Design the towing robot's lower body skin, 100 a year, for rain and knocks. x is forward from the rear axle, z up from the floor.

- It hangs on a deck, top at z 796, with M6 threads at (x, ±y) = (−184, 150), (170, 342), (680, 342), (985, 174).
- Rear tyres: 400 × 110, centred at y ±380, z 200.
- Coupling: passes the rear within y ±150, up to z 514.
- Guard tubes, 40 mm: run along the sides at y ±360, z 197 from x 245 to 850, then rise to (1015, ±300, 510). The front wheel turns below. Its steering head, 104 mm across, stands up into the nose at x 1085 to z 616, with a narrower encoder on top to z 648.
- Left side openings, centre (x, z): sockets 210 × 106 at (365, 592); door 230 × 240 at (640, 635); battery hatch 496 wide, from the bottom edge to z 494, at x 545. A 5 mm aluminium frame, glued behind the wall, carries door and hatch.
- Sensor recesses, both sides: 310 × 56 at (460, 286), the left one in the hatch. They are separate mouldings, screwed through to the chassis, and hold the wall's foot.
- Cameras: at (428, 718), both sides, two 4.2 mm tapping screws 44 apart.
- Tail lamp: on the rear wall, the same screws at (±y, z) = (50, 687), (200, 687), (140, 734), leads at (±88, 742).
- Marker lamps: on the front corners at z 750, turned 22° forward from the sides, two such screws each, 44 apart, one above the other.

It lifts off upward, once the recesses are out. A separate cover closes the top; its rim laps 12 mm down outside the wall.

One skin over wheels, battery and frame is about 1.44 m long and 0.58 m deep. At 100 a year I thermoform it from ABS sheet over a single mould and rout the openings. The wall is 4 mm after forming, on average. The top has 0.9 m² and the sides 3.6 m × 0.58 m = 2.1 m², together 3.0 m² drawn from an opening of about 1.0 m², so the sheet starts at about 12 mm. It is blown up before the mould enters, to spread the stretch. The sides lean out by 1.5° toward the bottom, and the wheel wings only widen downward, so the part leaves the mould and also lifts off the robot. Creases have a 16 mm radius, because a sharp one would thin the sheet.

At the top the wall turns in to a 45 mm flange that lies on the deck and takes the eight screws. It also stiffens the rim of an otherwise open box.

Each rear wing carries an arch of 242 mm radius, at least 34 mm clear of the tyre. At the nose the edge climbs with the guard tubes to z 535, over the front wheel. The nose passes the steering head by only 2.4 mm, so a knock would drive it on to the steel. Its corner in `HULL` must move from x 1175 to 1185, and the cover's rim with it; that makes the gap 10 mm. The coupling's window is 310 mm wide, up to z 524. Door and hatch openings are 1 mm larger all round than their covers. Only 19 mm of wall is left between the two, so the frame is glued in behind it before the skin is lifted on.

The model, in CadQuery:

```python
"""Lower shell."""

import math
import cadquery as cq

UP, DOWN, AFT, LEFT = (cq.Vector(*v) for v in ((0, 0, 1), (0, 0, -1), (-1, 0, 0), (0, 1, 0)))
SIDES = (-1, 1)  # right, left
CLEAR = {3: 3.4, 4: 4.5, 5: 5.5, 6: 6.6, 8: 9, 10: 11, 12: 13.5, 16: 17.5}
TYRE_D = 400
TRACK = 760
AXLE_Z = TYRE_D / 2
WALL, DRAFT = 4, 1.5
SILL_Z = 219
SHELL_TOP = 800
HULL = ((-212, 262, 60), (30, 370, 300), (850, 370, 90), (1175, 0, 110))
SHELL_FLANGE = 45
FENDER_R, FENDER_CENTRE, FENDER_Y, FENDER_BLEND = 600, (-35, 118, 175), 422, 85
BUSTLE_X, BUSTLE_LEAN, LEDGE, LEDGE_SLOPE = -297, 2.5, (-285, 570), 10
ARCH_R, ARCH_CENTRE, ARCH_HEM_Z, REAR_HEM_Z, REAR_TAB_Y = 242, (-8, 205), 335, 300, 346
HITCH_WINDOW, REAR_NOTCH = (155, 524), (220, 318, 366)
NOSE_CUT = ((833, SILL_Z), (997, 535))
CREASE_R, TRIM_R = 16, 8  # the formed shell's creases; inside corners left by the router
INSERT_AT = (460, 286)
INSERT_L = 310
INSERT_H = 56
POD_AT = (428, 718)
POD_SCREWS = ((-22, 0), (22, 0))
MARKER_Z = 750
MARKER_TURN = 22
MARKER_SCREWS = ((0, -22), (0, 22))
SOCKET_AT, SOCKET_WINDOW = (365, 592), (210, 106, 16)  # opening in the left wall for the socket plate
DOOR_AT = (640, 635)
DOOR = (230, 240, 16)
DOOR_GAP = 1
TAIL_SCREWS, TAIL_CABLE = ((50, 687), (200, 687), (140, 734)), (88, 742)
SHELL_SCREWS = [(x, side * y) for x, y in ((-184, 150), (170, 342), (680, 342), (985, 174)) for side in SIDES]
BATTERY_X = 545
HATCH = (496, 16)
HATCH_TOP = 494
BAND_X = 1410


def outline(points):
    """A closed outline through (x, y) or (x, y, corner radius)."""
    corners = [p[:2] for p in points]
    sketch = cq.Sketch().polygon([*corners, corners[0]])
    for x, y, radius in (p for p in points if len(p) > 2):
        sketch = sketch.vertices(cq.selectors.NearestToPointSelector((x, y, 0))).fillet(radius).reset()
    return sketch


def both_sides(half):
    """The points of an outline that is symmetric about its second axis, from its right half."""
    return [*half, *[(-p[0], *p[1:]) for p in half[::-1] if p[0]]]


def plan(corners, grow=0.0, z=0.0):
    """The edges round a plan, anticlockwise from its right rear corner."""
    ring = [(cq.Vector(x, -y, 0), r) for x, y, r in corners] + [(cq.Vector(x, y, 0), r) for x, y, r in corners[::-1] if y]
    arcs = []
    for k, (corner, radius) in enumerate(ring):
        back, on = ((ring[j % len(ring)][0] - corner).normalized() for j in (k - 1, k + 1))
        half = back.getAngle(on) / 2
        centre = corner + (back + on).normalized() * (radius / math.sin(half))
        ends = (corner + back * (radius / math.tan(half)), corner, corner + on * (radius / math.tan(half)))
        arcs.append([centre + (p - centre).normalized() * (radius + grow) + UP * z for p in ends])
    return [e for arc, after in zip(arcs, arcs[1:] + arcs[:1]) for e in (cq.Edge.makeThreePointArc(*arc), cq.Edge.makeLine(arc[2], after[0]))]


def plan_face(corners, grow=0.0, z=0.0):
    return cq.Face.makeFromWires(cq.Wire.assembleEdges(plan(corners, grow, z)))


def lies_in(edge, plane):
    return all(abs(plane.toLocalCoords(edge.positionAt(t)).z) < 1e-3 for t in (0, 0.5, 1))


def beyond(plane):
    """A block standing on a plane, large enough to trim the bustle."""
    return cq.Workplane(plane).rect(4000, 4000).extrude(2500)


def tan(degrees):
    return math.tan(math.radians(degrees))


def lean(z):
    """How far the drafted wall stands outside the hull's plan at this height."""
    return (SHELL_TOP - z) * tan(DRAFT)


def on_wall(x, y, z, out):
    """A plane on the drafted wall over a point of the hull's plan; its y runs up the wall."""
    return cq.Plane(cq.Vector(x, y, z) + out * lean(z), UP.cross(out), (out + UP * tan(DRAFT)).normalized())


def on_side(side, x, z):
    return on_wall(x, side * HULL[1][1], z, LEFT * side)


def on_rear(y, z):
    return on_wall(HULL[0][0], y, z, AFT)


def on_front_corner(side, z):
    arc = plan(HULL)[4]
    t = MARKER_TURN / math.degrees(arc.Length() / arc.radius())
    spot, out = arc.positionAt(t), arc.tangentAt(t).cross(UP)
    return on_wall(spot.x, -side * spot.y, z, cq.Vector(out.x, -side * out.y, 0))


def hull(grow, z0):
    """The upright body, grown by so much, from z0 up."""
    body = cq.Solid.extrudeLinear(plan_face(HULL, grow + lean(z0), z0), UP * (SHELL_TOP + grow - z0), DRAFT)
    return cq.Workplane(obj=body).faces(">Z").edges().fillet(CREASE_R + grow)


def bustle(grow, z0):
    """The rear ledge and the two wings: domes about the wheels, flattened to a lip round each arch."""
    rear = cq.Plane((BUSTLE_X - grow, 0, REAR_HEM_Z), normal=(1, 0, -tan(BUSTLE_LEAN)))
    lips = [cq.Plane((0, side * (FENDER_Y + grow), AXLE_Z), normal=(0, -side, -tan(DRAFT))) for side in SIDES]
    under = cq.Vector(tan(LEDGE_SLOPE), 0, -1).normalized()
    ledge = cq.Plane(cq.Vector(LEDGE[0], 0, LEDGE[1]) - under * grow, normal=under)
    body = cq.Workplane(cq.Plane(FENDER_CENTRE, xDir=(0, 1, 0))).sphere(FENDER_R + grow)
    for plane in (cq.Plane((0, 0, z0)), cq.Plane.named("XZ"), rear):
        body = body.intersect(beyond(plane))
    body = body.edges().filter(lambda e: e.geomType() == "CIRCLE" and lies_in(e, rear)).fillet(FENDER_BLEND + grow)
    for plane in (lips[0], ledge):
        body = body.intersect(beyond(plane))
    body = body.mirror("XZ", union=True)
    for planes in ([ledge], lips):
        body = (
            body.edges()
            .filter(lambda e: e.positionAt(0.5).z > z0 + 1 and any(lies_in(e, plane) for plane in planes))
            .fillet(CREASE_R + grow)
        )
    return body


def shell_body(grow, z0):
    """Hull and bustle, blended where they meet."""
    upright, wings = hull(grow, z0), bustle(grow, z0)
    skins = [body.val().Shells()[0] for body in (upright, wings)]

    def is_joint(edge):
        middle = edge.positionAt(0.5)
        spot = cq.Vertex.makeVertex(*middle.toTuple())
        return middle.z > z0 + 1 and all(spot.distance(skin) < 1e-3 for skin in skins)

    return upright.union(wings).edges().filter(is_joint).fillet(CREASE_R - grow)


def rear_cut():
    """Seen from behind (y, z): the hitch's window, the two notches and the hem."""
    (window_y, window_z), (inner, outer, notch_z), r = HITCH_WINDOW, REAR_NOTCH, TRIM_R
    return outline(both_sides([(window_y, window_z, 16), (window_y, REAR_HEM_Z, r), (inner, REAR_HEM_Z, r), (inner, notch_z, r), (outer, notch_z, r), (outer, REAR_HEM_Z, r),
                               (REAR_TAB_Y, REAR_HEM_Z, r), (REAR_TAB_Y, ARCH_HEM_Z, r), (FENDER_Y + 40, ARCH_HEM_Z), (FENDER_Y + 40, 0)]))


def nose_cut():
    """Seen from the side (x, z): the shell's edge follows the guard tube up and over the front wheel."""
    (x0, z0), (x1, z1) = NOSE_CUT
    return outline([(x0 - 80, z0), (x0, z0, 60), (x1, z1, 12), (BAND_X, z1), (BAND_X, 0), (x0 - 80, 0)])


def hatch_outline(grow, foot):
    """Seen from the side (x, z): the battery's hatch in the left wall, open to the sill."""
    length, radius = HATCH
    return outline([(BATTERY_X + x, *rest) for x, *rest in both_sides([(length / 2 + grow, foot), (length / 2 + grow, HATCH_TOP + grow, radius + grow)])])


def shell_holes():
    """Diameter, plane and points of the drilled holes in the shell's walls and flange."""
    centre = [(0, 0)]
    found = [(CLEAR[6], cq.Plane((0, 0, SHELL_TOP)), SHELL_SCREWS)]
    for side in SIDES:
        found += [(CLEAR[4], on_side(side, *POD_AT), POD_SCREWS), (12, on_side(side, *POD_AT), centre)]
        found += [(CLEAR[4], on_rear(side * y, z), centre) for y, z in TAIL_SCREWS]
        found += [(12, on_rear(side * TAIL_CABLE[0], TAIL_CABLE[1]), centre)]
        found += [(CLEAR[4], on_front_corner(side, MARKER_Z), MARKER_SCREWS), (8, on_front_corner(side, MARKER_Z), centre)]
    return found


shell = shell_body(0, SILL_Z).cut(shell_body(-WALL, SILL_Z - 5))
shell = shell.cut(cq.Workplane(obj=cq.Solid.extrudeLinear(plan_face(HULL, -SHELL_FLANGE, SHELL_TOP), DOWN * (2 * WALL))))
shell = shell.cut(cq.Workplane("YZ", origin=(ARCH_CENTRE[0] - 150, 0, 0)).placeSketch(rear_cut()).extrude(-200))

# through both side walls
shell = shell.cut(cq.Workplane("XZ").placeSketch(nose_cut()).extrude(TRACK, both=True))
shell = shell.cut(cq.Workplane("XZ").center(*INSERT_AT).slot2D(INSERT_L + 1, INSERT_H + 1).extrude(TRACK, both=True))
shell = shell.cut(cq.Workplane("XZ").center(*ARCH_CENTRE).circle(ARCH_R).extrude(TRACK, both=True))

# the openings in the left wall
for (x, z), (length, height, radius), gap in ((SOCKET_AT, SOCKET_WINDOW, 0), (DOOR_AT, DOOR, DOOR_GAP)):
    window = cq.Sketch().rect(length + 2 * gap, height + 2 * gap).vertices().fillet(radius + gap).reset()
    shell = shell.cut(cq.Workplane("XZ", origin=(x, 0, z)).placeSketch(window).extrude(-TRACK))
shell = shell.cut(cq.Workplane("XZ").placeSketch(hatch_outline(DOOR_GAP, SILL_Z - 10)).extrude(-TRACK))

for diameter, plane, points in shell_holes():
    shell = shell.cut(cq.Workplane(plane).workplane(offset=2).pushPoints(points).circle(diameter / 2).extrude(-2 * WALL - 2))

result = shell
```
